This pin is the hinge on which a lifter's frame tilts through 100 degrees. Measure along its axis from the middle of the column.

The column side offers two plastic bushes of 16 mm bore, each reaching from 12 to 24 mm out. The frame side has two cheeks, 6 mm thick, with inner faces at 24.25 mm and reamed 16 mm holes. The pin must turn with the cheeks and run in the bushes. A 3 mm retaining plate will lie on the outer face of the right cheek, with its straight upper edge 5.2 mm below the pin's axis; the pin has to engage it.

The radial load reaches 3,200 N in the proof test, shared by both sides. Bush friction tries to turn the pin in the cheeks with about 3 N m. Indoor use, 40 a year.

Half the load, 1,600 N, acts 9.25 mm from bush centre to cheek centre. That is 14.8 N m, or 37 MPa on a 16 mm pin, so plain stainless 304 is enough and needs no plating that could wear into the bushes.

The pin is turned to 15.95 mm, which leaves 0.05 mm to run in the bushes. It is 69.5 mm long. On the left it ends 1 mm beyond the cheek. On the right it goes 8 mm beyond, to make room for the retaining plate and a shoulder behind it.

A slot is milled across the underside, starting at the cheek's outer face. It is 3.2 mm wide for the 3 mm plate, and its floor is a flat 5 mm below the axis. The slot's sides stop the pin from sliding and its flat stops it from turning. It lies outside the loaded length, so it costs no strength. Chamfers of 1 mm lead the pin through four holes in a row.

CAD program (CadQuery, mm):

```python
"""Tilt pin."""

import cadquery as cq

LEAD_IN = 0.5
WELD_PLAY = 0.2
RUN_PLAY = 0.05  # comes off every pin that turns in a bush
BUSH_16_BORE = 16  # sold oversize, and drawn as pressed into its H7 seat
BUSH_T, END_PLAY = 1, 0.25
PLATE_T = 6
PIVOT_BOSS_L = 46
CHEEK_X = PIVOT_BOSS_L / 2 + BUSH_T + END_PLAY  # inner faces
KEEPER_T = 3
KEEPER_BITE = 3
KEEPER_SLOT_X = CHEEK_X + PLATE_T
TILT_PIN_ENDS = (-KEEPER_SLOT_X - 1, KEEPER_SLOT_X + KEEPER_T + 5)

d = BUSH_16_BORE - RUN_PLAY
z0, z1 = TILT_PIN_ENDS
pin = (
    cq.Workplane("XY", origin=(0, 0, z0))
    .circle(d / 2)
    .extrude(z1 - z0)
    .faces("<Z or >Z")
    .edges()
    .chamfer(2 * LEAD_IN)
)

# the keeper lies in this slot
slot = (
    cq.Workplane("XY")
    .box(d, d, KEEPER_T + WELD_PLAY, centered=(True, False, False))
    .translate((0, KEEPER_BITE - BUSH_16_BORE / 2 - d, KEEPER_SLOT_X))
)

result = pin.cut(slot)
```
